A laboratory machine stands on a steel table with a sheet-metal pedestal at each end. An upright is needed at each inner corner of the pedestals, to join two sheets and carry load between them. 240 are needed a year.

Datum: x = 0 at the knee-space face, y = 0 at the table's middle, z = 0 at the floor.

- Inner panel: 2 mm steel, x = 0 to 2, its edge at y = 225, from z = 80 to 847.
- Pedestal shell: 2 mm steel, with a flat flange whose face is at x = 30, from y = 240 to 272 and z = 40 to 847.
- The table top's underside is at z = 847.
- Keep behind the pedestal's front at y = 292, and out of the knee space (x below 0).
- Load: 1,600 N downward from the panel into the flange, when the table rocks on two feet.
- The stand is washed and powder coated after welding. Knees and chairs will knock it.

The upright has to fill the 30 mm between the panel's outer face and the flange, and reach from y = 225 past y = 240. A 30 x 30 mm square tube does both: the panel's edge meets one face at x = 2, where the tube's 2 mm corner radius begins, and the weld fills the groove that this leaves. The flange overlaps the next face by 15 mm, enough for a weld.

I choose S235 tube with a 2 mm wall, which matches the sheets it is welded to. Its section is about 220 mm², so 1,600 N gives 7 MPa. The load enters and leaves up to 30 mm apart in each direction, which adds at most 2 x 1,600 x 30 / 1,900 = 51 MPa. That is far below the yield of 235 MPa. An angle would also join the sheets, but as an open section it twists under such an offset load.

The tube is sawn square to 767 mm, from z = 80 to the table top. It needs no holes, and its open lower end lets the wash drain before coating.

The model, in build123d:

```python
"""Post. Its origin is on the tube's axis at the lower end: x = 15, y = 240, z = 80 from the brief's datum."""

from build123d import *

CUT = Mode.SUBTRACT
SKIN = 2
PLATE = 3
TABLE_H = 850
UNDER = TABLE_H - PLATE
POST = 30
POST_Z = 80


def box_tube(plane, w, h, wall, length):
    with BuildSketch(plane) as section:
        RectangleRounded(w, h, wall)
        Rectangle(w - 2 * wall, h - 2 * wall, mode=CUT)
    extrude(section.sketch, length)


with BuildPart() as post:
    box_tube(Plane.XY, POST, POST, SKIN, UNDER - POST_Z)

result = post.part
```
